Design the upper of a walking toy's foot, one part for left and right. Datum: x from the foot's middle, y rearward from the torso's seam, z from the floor.

- **Sole:** a tray 35 wide, from y -37.4 to 30.2, with its floor at z 2.5 and a rim 1.3 thick up to 5.5. Two 2.3 mm screws, 8 long, come up at y -9.4 and -1.1 with their heads at z 3.5, through tubes that end at z 5.
- **Pins:** two steel pins of 2 mm cross at z 15, y -5 and 6. They must sit fast. Both enter from +x and have collars 3.2 across and 0.6 thick. A knurl, 0.15 over the wire, runs from x 7.4 to each collar.
- **Shin:** its bosses start at x ±10.8 and turn on the front pin.
- **Link:** an upright bar on the rear pin, within x ±3.1, swings up to 7.4 degrees each way.
- **Wheels:** 12 mm, axles at y -20 and 18.4, z 6, in open-topped posts at x ±6.5 to 7.9. A pawl pivots 6 behind and 5.3 above each axle, and may lift only 12 degrees. The posts end at z 7.1 at the axles and at z 12.3 at the pivots. A pawl's blade, at x 3.9 to 6.3, reaches forward over the axle; lifted 12 degrees, its top stands 2.07 above the pivot.

One foot may carry 112 N. 400,000 a year.

The ankle's pins carry the load, so the wall thickens there. Cheeks 3.2 mm deep stand behind flats at x ±10.6, which leaves 0.2 to the shin. Their holes are 0.02 under the pins, and the knurl bites into the +x cheek and holds them fast. On the +x side the collars are sunk 0.6. Of the 2.6 left, the lead-in takes 0.3, and the other 2.3 carries 56 N at 56 / (2 x 2.3) = 12 MPa, which ABS bears.

Elsewhere the shell is 1.4 thick at the sides and up to about 2.2 on top, moulded in ABS with its opening downward. It stands inside the sole's rim. Two bosses take the screws.

The inside also finishes the wheel bearings. Ribs come down on the open posts and close the seats of axles and pawls, so neither needs a clip. One more rib over each pawl stops it at 12 degrees, and it then falls back by its own weight.

A window in the instep, 6.8 wide, lets the link through. It is centred, so the link may stand to either side of the middle, and one mould serves both feet. Slides at the sides form the pin holes.

The model, in CadQuery:

```python
"""Foot."""

import math
import cadquery as cq


def both(*half):
    """A symmetric outline from its +u half."""
    return [*half, *[(-p[0], *p[1:]) for p in reversed(half) if p[0]]]


def oblong(u0, u1, v0, v1):
    return [(u0, v0), (u1, v0), (u1, v1), (u0, v1)]


def flipped(points, way=-1):
    return [(way * p[0], *p[1:]) for p in points]


FRONTAL = cq.Plane.XZ()
LEVEL = cq.Plane.XY()  # feet: outlines in (x, y)
ANKLE_Z = 15
HIP_Y = -5
LINK_Y = 6
WALL = 1.5
RIB = 1.2
DRAFT = 1
PIN_DRAFT = 0.6
FAR = 30  # well outside the foot, in x and in z
PLAY, GAP = 0.1, 0.2  # a side in a moulded bearing, and between mouldings that pass each other
LEAD_IN = 0.3
TIGHT = 0.02  # a hole under a pin's wire; the knurl stands 0.15 over the wire and is drawn plain
SCREW = 8
PILOT_D = 1.8
BOSS_D = 4.8
RIDGE_RISE = 0.5
PIN_D = 2
ANKLE_BOSS = 10.8
SOLE = both((10.8, -37.4, 4), (15.4, -24, 40), (17.5, 2, 60), (17, 18, 20), (13.8, 30.2, 5))
SOLE_Z, SOLE_TOP, SOLE_RIM = 1, 5.5, 1.3
FOOT_TOP = both((8, -30.5, 1), (9.2, -22, 12), (7.9, 2, 30), (8.2, 18.4, 8), (8, 27.4, 2))
FOOT_TOP_Z = 24
ROOF = [(-39, 2.2, 1.8), (-33, 11, 10.6), (-27.5, 16.8, 15.8), (-17.5, 22, 18.7), (-11, 21.8, 18.2), (6, 20.6, 18.4),
        (31.6, 16.3, 15.5)]  # y, height at the middle, at the eaves
ROOF_FLAT, ROOF_EAVE = 3.1, 11
STRAP, STRAP_SLOT = oblong(-3.2, 3.2, 0.3, 10.8), oblong(1.3, 2.3, 1.6, 6.4)  # on the instep, measured up its slope
TOE_CAP = both((4.9, 1.6), (3.1, 6.2))  # on the toe, likewise
FOOT_WALL = 1.4
ANKLE_PAD, ANKLE_PAD_Y, ANKLE_PAD_Z = ANKLE_BOSS - GAP, (HIP_Y - 3.2, LINK_Y + 3), ANKLE_Z - 2.8  # a flat on either side
ANKLE_BORE_L = 3.2
LINK_WINDOW = oblong(-3.4, 3.4, LINK_Y - 4.3, LINK_Y + 3.1)  # for the link of either leg
FOOT_SCREWS, FOOT_SEAT_Z = [(0, -9.4), (0, -1.1)], 3.5
WHEEL_Y = (-20, 18.4)
WHEEL_D = 12
WHEEL_HALF = 6.3
PAWL_AT = (6, 5.3)
TRUNNION_D = 1.8
PAWL_STOP_H = 2.08
PAWL_X = 3.9  # where a pawl's blade begins
POST_X = (WHEEL_HALF + GAP, WHEEL_HALF + GAP + FOOT_WALL)
POST_RIB_HALF = 1.8
COLLAR_T, COLLAR_LAP = 0.6, 0.6
PIN_COLLAR_X = ANKLE_PAD - COLLAR_T


def outline(points, inset=0.0):
    """The lines and arcs through points, moved inward by inset."""
    spots = [cq.Vector(p[0], p[1]) for p in points]
    following = spots[1:] + spots[:1]
    hand = math.copysign(1, sum(a.cross(b).z for a, b in zip(spots, following)))
    corners = []
    for k, point in enumerate(points):
        come, go = (spots[k] - spots[k - 1]).normalized(), (following[k] - spots[k]).normalized()
        half = math.atan2(come.cross(go).z, come.dot(go)) / 2
        left = cq.Vector(-come.y - go.y, come.x + go.x).normalized()
        tip = spots[k] + left * (hand * inset / math.cos(half))
        if len(point) < 3:
            corners.append([tip])
            continue
        radius = max(point[2] - inset * hand * math.copysign(1, half), 0.2)
        run, bulge = radius * math.tan(abs(half)), math.copysign(radius / math.cos(half) - radius, half)
        corners.append([tip - come * run, tip + left * bulge, tip + go * run])
    edges = []
    for here, then in zip(corners, corners[1:] + corners[:1]):
        if len(here) > 1:
            edges.append(cq.Edge.makeThreePointArc(*here))
        edges.append(cq.Edge.makeLine(here[-1], then[0]))
    return cq.Wire.assembleEdges(edges)


def stack(plane, levels):
    """A faceted solid through levels of (height, outline, inset)."""
    wires = [outline(points, inset).moved(plane.location * cq.Location((0, 0, h))) for h, points, inset in levels]
    return cq.Solid.makeLoft(wires, True)


def prism(plane, points, start, end, draft=DRAFT, inset=0.0):
    """An outline drawn from one height to another; it narrows by draft on the way."""
    return stack(plane, [(start, points, inset), (end, points, inset + abs(end - start) * math.tan(math.radians(draft)))])


def pin(at, d, start, end, draft=PIN_DRAFT):
    """A round post or core pin, d across at start; it narrows by draft on the way."""
    length = end - start
    return cq.Solid.makeCone(d / 2, d / 2 - length * math.tan(math.radians(draft)), length, cq.Vector(*at, start))


def bore(y, d, start, end):
    """A hole for an ankle pin, along x, with a lead-in at its start."""
    r, length = d / 2, end - start
    return (
        cq.Workplane("XY", origin=(start, y, ANKLE_Z))
        .polyline([(0, 0), (0, r + LEAD_IN), (math.copysign(LEAD_IN, length), r), (length, r), (length, 0)])
        .close()
        .revolve(360, (0, 0), (1, 0))
    )


def roof(drop=0.0):
    """All that lies under the foot's faceted top, lowered by drop."""
    sections = []
    for y, middle, eave in ROOF:
        edge = eave - (middle - eave) * (FAR - ROOF_EAVE) / (ROOF_EAVE - ROOF_FLAT)
        sections.append((-y, both((FAR, -FAR), (FAR, edge - drop), (ROOF_FLAT, middle - drop)), 0))
    return stack(FRONTAL, sections)


def facet(k):
    """The plane of the roof's middle strip behind its row k."""
    (y0, z0, _), (y1, z1, _) = ROOF[k:k + 2]
    return cq.Plane((0, y0, z0), (1, 0, 0), (0, z0 - z1, y1 - y0))


def foot_body(wall=0.0):
    inset = SOLE_RIM + PLAY + wall
    body = stack(LEVEL, [(SOLE_Z + WALL, SOLE, inset), (SOLE_TOP + GAP, SOLE, inset + PLAY),
                         (FOOT_TOP_Z, FOOT_TOP, wall * 1.1)])
    return cq.Workplane(obj=body).intersect(cq.Workplane(obj=roof(wall * 1.6)))


room = foot_body(FOOT_WALL)
# Thick cheeks for the ankle's two pins
cheek = oblong(ANKLE_PAD - ANKLE_BORE_L, FAR, ANKLE_PAD_Y[0] - RIB, ANKLE_PAD_Y[1] + RIB)
for way in (1, -1):
    room = room.cut(prism(LEVEL, flipped(cheek, way), ANKLE_PAD_Z - FOOT_WALL, FAR, -PIN_DRAFT))
for at in FOOT_SCREWS:
    room = room.cut(pin(at, BOSS_D, FOOT_SEAT_Z + WALL, FAR, -PIN_DRAFT))
    room = room.union(pin(at, PILOT_D, FOOT_SEAT_Z + WALL, FOOT_SEAT_Z + SCREW + 5))
# Ribs that close the seats of axles and pawls, and the stop over each pawl's tip
for y in WHEEL_Y:
    for way in (1, -1):
        for dy, z in ((0, WHEEL_D / 2 + PIN_D / 2 + PLAY), (PAWL_AT[0], WHEEL_D / 2 + PAWL_AT[1] + TRUNNION_D / 2 + PLAY)):
            rib = oblong(POST_X[0] + GAP, POST_X[1], y + dy - POST_RIB_HALF, y + dy + POST_RIB_HALF)
            room = room.cut(prism(LEVEL, flipped(rib, way), z, FAR, -PIN_DRAFT))
    stop = oblong(PAWL_X - GAP, POST_X[1] - GAP, y + PLAY, y + PLAY + RIB)
    room = room.cut(prism(LEVEL, stop, WHEEL_D / 2 + PAWL_AT[1] + PAWL_STOP_H, FAR, -PIN_DRAFT))

# Strap with its two slots, toe cap, and the flats that the shin runs on
foot = foot_body().union(prism(facet(2), STRAP, -RIDGE_RISE, RIDGE_RISE, 35, -0.3))
for way in (1, -1):
    foot = foot.cut(prism(facet(2), flipped(STRAP_SLOT, way), RIDGE_RISE + PLAY, PLAY, 35, -PLAY))
foot = foot.cut(prism(facet(1), TOE_CAP, PLAY, -RIDGE_RISE, 48, -0.4))
for way in (1, -1):
    foot = foot.cut(prism(LEVEL, flipped(oblong(ANKLE_PAD, FAR, *ANKLE_PAD_Y), way), ANKLE_PAD_Z, FAR, -PIN_DRAFT))
foot = foot.cut(room)

# Both pins enter from +x, where their collars are sunk
inside = ANKLE_PAD - ANKLE_BORE_L - GAP
for y in (HIP_Y, LINK_Y):
    foot = foot.cut(bore(y, PIN_D - TIGHT, PIN_COLLAR_X, inside))
    foot = foot.cut(bore(y, PIN_D - TIGHT, -ANKLE_PAD, -inside))
collars = (
    cq.Workplane("YZ", origin=(PIN_COLLAR_X, 0, 0))
    .pushPoints([(HIP_Y, ANKLE_Z), (LINK_Y, ANKLE_Z)])
    .circle((PIN_D + 2 * COLLAR_LAP + GAP) / 2)
    .extrude(COLLAR_T)
)
foot = foot.cut(collars)
foot = foot.cut(prism(LEVEL, LINK_WINDOW, ANKLE_Z, FAR, -DRAFT))

result = foot
```
